A lid for the robot's wrench tool, please. It closes the body's open side, away from the arm, and comes off whenever the tool is unbolted or a plug is changed.

Datum is the centre of the body's rim. The body is 118 × 112 mm outside. Its opening is 107 × 102 mm, with 12 mm corner radii. M3 threads, 7 mm deep, sit in the corners at ±53.5 mm along and ±50.5 mm across. Leads loop up to 10 mm below the rim.

The arm swings this face past door handles, so nothing may stand proud of it. Someone's thumb may press the middle with 100 N. All its weight hangs on the wrist. 40 a year.

A flat plate does this job; the only real question is how thick. Nothing may stand proud, so the screws are countersunk. An M3 countersink goes 1.7 mm deep, and in 3 mm plate that leaves 1.3 mm of straight hole under the head. In 2 mm there would be hardly any, and the cone would soon pull through.

Three millimetres is also stiff: 100 N in the middle of the opening bends it by less than 0.1 mm, far from the leads.

I use 6061-T6 aluminium at about 107 g; steel of the same thickness would put 310 g on the wrist. It is laser-cut to the body's outline of 118 × 112 mm, countersunk at the four corners, then tumbled to take off the sharp edges before coating. It has no lip: the screws locate it, and it lifts off without prising.

CAD program (build123d, mm):

```python
"""Wrench lid."""

from types import SimpleNamespace as Sizes
from build123d import *

CLEAR = {2.5: 2.9, 3: 3.4, 4: 4.5, 5: 5.5, 6: 6.6, 8: 9}
SUNK_HEAD = 2.24  # ISO 10642: head diameter over thread diameter
LID_GROMMET = 8
WRENCH_SERVO = Sizes(name="Wrench servo", d=56, l=62, boss=35, pcd=46, screw=4, start=0, shaft=12, out=28, rated=18, peak=34, speed=120)  # the wrist bears its torque and the tool's weight together
KEY_SERVO = Sizes(name="Tool servo", d=42, l=72, boss=25, pcd=35, screw=4, start=45, shaft=8, out=22, rated=5, peak=12, speed=360)
WRENCH = Sizes(name="Wrench", x=(-59, 59), y=56, h=100, axis=54, nose=176, camera=(-25, 72), servo=WRENCH_SERVO, hub=24, bore=30, hub_z=25, screw_angle=75)
KEY_TOOL = Sizes(name="Key tool", x=(-62, 50), y=45, h=70, axis=35, nose=90, camera=(0, 29), servo=KEY_SERVO, hub=20, bore=22, hub_z=44, screw_angle=45)
TOOL_SIDE = 5
TOOL_LID = 3
TOOL_HUB = Sizes(deep=27, w=38, h=16, y=-4, screws=12, inlet=20, outlets=10, pitch=13)  # its inlet faces the gland, its three outlets the lid
for T in (WRENCH, KEY_TOOL):
    T.gland = T.x[0] + TOOL_SIDE + TOOL_HUB.inlet, T.hub_z
LID_HOLE = (26, 32)
HIGH = (Align.CENTER, Align.CENTER, Align.MAX)


def block(x, y, z, mode=Mode.ADD):
    """A box between two values on each axis."""
    with Locations((sum(x) / 2, sum(y) / 2, sum(z) / 2)):
        Box(abs(x[1] - x[0]), abs(y[1] - y[0]), abs(z[1] - z[0]), mode=mode)


def drill(places, d, depth, above=0):
    with Locations(*[at * Pos(0, 0, above) for at in places]):
        Cylinder(d / 2, depth + above, align=HIGH, mode=Mode.SUBTRACT)


def sink(places, d, depth, above=0):
    """Clearance holes for countersunk screws."""
    drill(places, CLEAR[d], depth, above)
    with Locations(*[at * Pos(0, 0, 0.2) for at in places]):
        Cone(CLEAR[d] / 2, SUNK_HEAD * d / 2 + 0.2, (SUNK_HEAD * d - CLEAR[d]) / 2 + 0.2, align=HIGH, mode=Mode.SUBTRACT)


def on_top(points, z):
    return [Pos(x, y, z) for x, y in points]


def lid_screws(T, z):
    return on_top([(x, y) for x in (T.x[0] + 5.5, T.x[1] - 5.5) for y in (5.5 - T.y, T.y - 5.5)], z)


T = WRENCH

with BuildPart() as lid:
    block(T.x, (-T.y, T.y), (0, TOOL_LID))
    sink(lid_screws(T, TOOL_LID), 3, TOOL_LID)
    if T is KEY_TOOL:
        drill([Pos(*LID_HOLE, TOOL_LID)], LID_GROMMET, TOOL_LID)

result = lid.part
```
